A tubular hoop guards the knife drive at the end of a mower's cutter bar. Its lower runner ends in the air ahead of the bar, and this part closes the gap.

Datum: the bar's end face and front edge, at the bar's mid height.

- Bar end: two M8 threads, 20 mm deep, 15 and 55 mm behind the front edge.
- Runner: steel tube of 30 mm, parallel to the end face. Its axis lies 52 mm inboard and 7.5 mm lower, and it ends 175 mm ahead of the front edge.
- Between them two rockers swing, from 13 to 77 mm ahead of the edge. They come within 31 mm of the end face's plane.
- A stone may push the hoop straight back with 2,000 N.
- The bar is taken off for repair, so the joint there must open.
- 80 a year, working in wet grass and soil.

The runner's side and the bar's end are 37 mm out of line, and the rockers swing between them. A straight strap would cut through their path, so the tie is set out in two bends: it leaves the runner, steps outward ahead of the rockers and runs back along the bar's end.

It is a strip of S355, 40 × 8 mm, laser-cut and folded with an inner radius of 18 mm. If the whole 2,000 N comes along the runner's axis, it acts 56 mm beside the tie's rear leg and bends it with 112 Nm. Over 427 mm³ that is 262 MPa, about three quarters of yield.

The front end lies beside the runner for 62 mm and is welded there. The rear end has two 9 mm holes for M8 screws into the bar, so the joint opens with a spanner.

The part in build123d (millimetres):

```python
"""Guard tie. Closes the hoop: welded beside its runner, set out round the rockers and screwed to the bar's end.

The bar's end face lies at x = 1470, its front edge at y = -1025 and its mid height at z = 0; +x points outboard and -y forward.
"""

import math
from build123d import *

CLEAR = {3: 3.4, 4: 4.5, 5: 5.5, 6: 6.6, 8: 9, 10: 11, 12: 13.5, 14: 15, 16: 17.5}
PORTAL_X = -170
POST_HALF = 1538
RIGHT_POST_X = PORTAL_X - POST_HALF
BAR_ENDS = (RIGHT_POST_X - 35, 1470)
CHANNEL_W = 70
DIVIDER_HALF = POST_HALF + CHANNEL_W / 2
GUARD_D = 30
GUARD_X = PORTAL_X + DIVIDER_HALF + GUARD_D / 2
TIE_T, TIE_H, TIE_YS, TIE_SCREWS = 8, 40, (-1262, -1185, -1100, -955), [(-1010, 0), (-970, 0)]  # from the hoop's runner to the bar's end


def sin(degrees):
    return math.sin(math.radians(degrees))


def tan(degrees):
    return math.tan(math.radians(degrees))


def track(points, plane=Plane.XY, closed=False):
    """Lines through (x, y) or (x, y, corner radius), with an arc at each rounded corner."""
    at, corners = [plane.from_local_coords((p[0], p[1], 0)) for p in points], []
    for k, p in enumerate(points):
        if len(p) < 3 or not p[2]:
            corners.append([at[k]])
            continue
        a, b = (at[k - 1] - at[k]).normalized(), (at[(k + 1) % len(at)] - at[k]).normalized()
        half = a.get_angle(b) / 2
        corners.append([at[k] + a * (p[2] / tan(half)), at[k] + (a + b).normalized() * (p[2] / sin(half) - p[2]), at[k] + b * (p[2] / tan(half))])
    edges = []
    for k, corner in enumerate(corners):
        if len(corner) == 3:
            edges.append(Edge.make_three_point_arc(*corner))
        following = corners[(k + 1) % len(corners)][0]
        if (closed or k < len(corners) - 1) and (following - corner[-1]).length > 1e-6:
            edges.append(Edge.make_line(corner[-1], following))
    return Wire(edges)


def outline(points, plane=Plane.XY):
    """A sketch on the plane, facing the way the plane does."""
    area = sum(a[0] * b[1] - a[1] * b[0] for a, b in zip(points, [*points[1:], points[0]]))
    return Face(track(points if area > 0 else points[::-1], plane, closed=True))


def disc(d, at=(0, 0), plane=Plane.XY):
    return Face(Wire.make_circle(d / 2, plane.shift_origin(plane.from_local_coords((*at, 0)))))


def beside(points, by):
    """The line that runs at a distance to the left of another."""
    at, line = [Vector(p[0], p[1]) for p in points], []
    ways = [(b - a).normalized() for a, b in zip(at, at[1:])]
    for k, p in enumerate(points):
        a, b = ways[max(k - 1, 0)], ways[min(k, len(ways) - 1)]
        q = at[k] + Vector(-a.Y - b.Y, a.X + b.X) * (by / (1 + a.dot(b)))
        line.append((q.X, q.Y, p[2] - by * math.copysign(1, a.cross(b).Z) if len(p) > 2 else 0))
    return line


def strip(points, t, plane=Plane.XY):
    """The section of a bent strip about its centre line."""
    return outline(beside(points, -t / 2) + beside(points, t / 2)[::-1], plane)


def bosses(d, points, z0, z1, plane=Plane.XY, mode=Mode.ADD):
    extrude([disc(d, p, plane.offset(z0)) for p in points], z1 - z0, mode=mode)


def holes(d, points=((0, 0),), z0=-1, z1=30, plane=Plane.XY):
    bosses(d, points, z0, z1, plane, Mode.SUBTRACT)


near, far, mid = GUARD_X + GUARD_D / 2 + TIE_T / 2, BAR_ENDS[1] + TIE_T / 2, 18 + TIE_T / 2
with BuildPart() as p:
    extrude(strip([(near, TIE_YS[0]), (near, TIE_YS[1], mid), (far, TIE_YS[2], mid), (far, TIE_YS[3])], TIE_T), TIE_H / 2, both=True)
    holes(CLEAR[8], TIE_SCREWS, BAR_ENDS[1], BAR_ENDS[1] + TIE_T, Plane.YZ)

result = p.part
```
